An indoor inspection robot, 155 kg when loaded, stands on four swivel casters; this part carries the pair at one end above a 6 mm steel floor plate and bears two posts of the upper body, and 200 are needed a year. Measured from the floor plate's top and the middle of the pair, the casters' 72 mm square plates lie 38 mm up and 252 mm to either side, with M8 holes on a 54 mm square, and the casters swivel through 108 mm holes in the floor; the 30 mm posts stand 32 mm inboard and 190 mm to either side, a lidar bracket takes M4 screws 36 mm outboard and 40 mm to either side, and a charging port leans on the part 64 mm outboard with 100 N and has screws 46 mm outboard and 62 mm to either side. One caster may take 760 N when the robot rocks on two, casters must come off from below, and side covers stand 307 mm from the middle.

The casters need a firm ceiling 38 mm above the floor plate, open below. A channel gives that: 4 mm S235, laser cut with all its holes and bent twice, 128 mm wide, 42 high and 592 long. Its legs stand 120 mm apart inside, clear of the 108 mm swivel holes, and weld to the floor plate. The caster holes are plain, 9 mm wide, so an M8 nut is welded over each on top of the web; the casters' screws then go in and out from below.

Between the caster plate's edge and a leg the web spans 24 mm. Even all of the 760 N on one side would give 760 x 24 / (72 x 4² / 6) = 95 MPa, well under the steel's 235.

The length covers the caster plates with 8 mm to spare at each end. The outboard leg is the flat face for the charging port's push. Mild steel welds to floor and posts, and 4 mm is enough for the lidar bracket's M4 threads. The same piece serves nose and tail, so the tail's port holes stay empty.

The model, in CadQuery:

```python
"""Caster bridge."""

import cadquery as cq

CLEAR = {2: 2.4, 2.5: 2.9, 3: 3.4, 4: 4.5, 5: 5.5, 6: 6.6, 8: 9}
SKIRT_Z = 66
CASTER_X = 322
CASTER_Y = 252
CASTER_H = 104
CASTER_BOLTS = 27
BRIDGE_HALF, BRIDGE_T, BRIDGE_L = 64, 4, 592
BRIDGE_TOP = CASTER_H + BRIDGE_T
RISER_X = 358
PORT_SCREW = (368, 62)
BEND_R = 5  # inside radius


def corners(dx, dy, x=0, y=0):
    return [(x + i * dx, y + j * dy) for i in (-1, 1) for j in (-1, 1)]


def rounded_bar(half, height, r):
    """A bar along y, standing on z = 0, with its two long top edges rounded."""
    return (
        cq.Workplane("XY")
        .box(2 * half, BRIDGE_L, height, centered=(True, True, False))
        .edges("|Y and >Z")
        .fillet(r)
    )


PORT_SCREWS = corners(*PORT_SCREW)[:2]

top = BRIDGE_TOP - SKIRT_Z
channel = rounded_bar(BRIDGE_HALF, top, BEND_R + BRIDGE_T).cut(
    rounded_bar(BRIDGE_HALF - BRIDGE_T, top - BRIDGE_T, BEND_R)
)

result = (
    channel.faces(">Z")
    .workplane(origin=(0, 0, top))
    .pushPoints([p for side in (-1, 1) for p in corners(CASTER_BOLTS, CASTER_BOLTS, 0, side * CASTER_Y)])
    .hole(CLEAR[8])
    .pushPoints([(RISER_X - CASTER_X, side * 40) for side in (-1, 1)])
    .hole(4)
    .pushPoints([(-x - CASTER_X, y) for x, y in PORT_SCREWS])
    .hole(CLEAR[4])
)
```
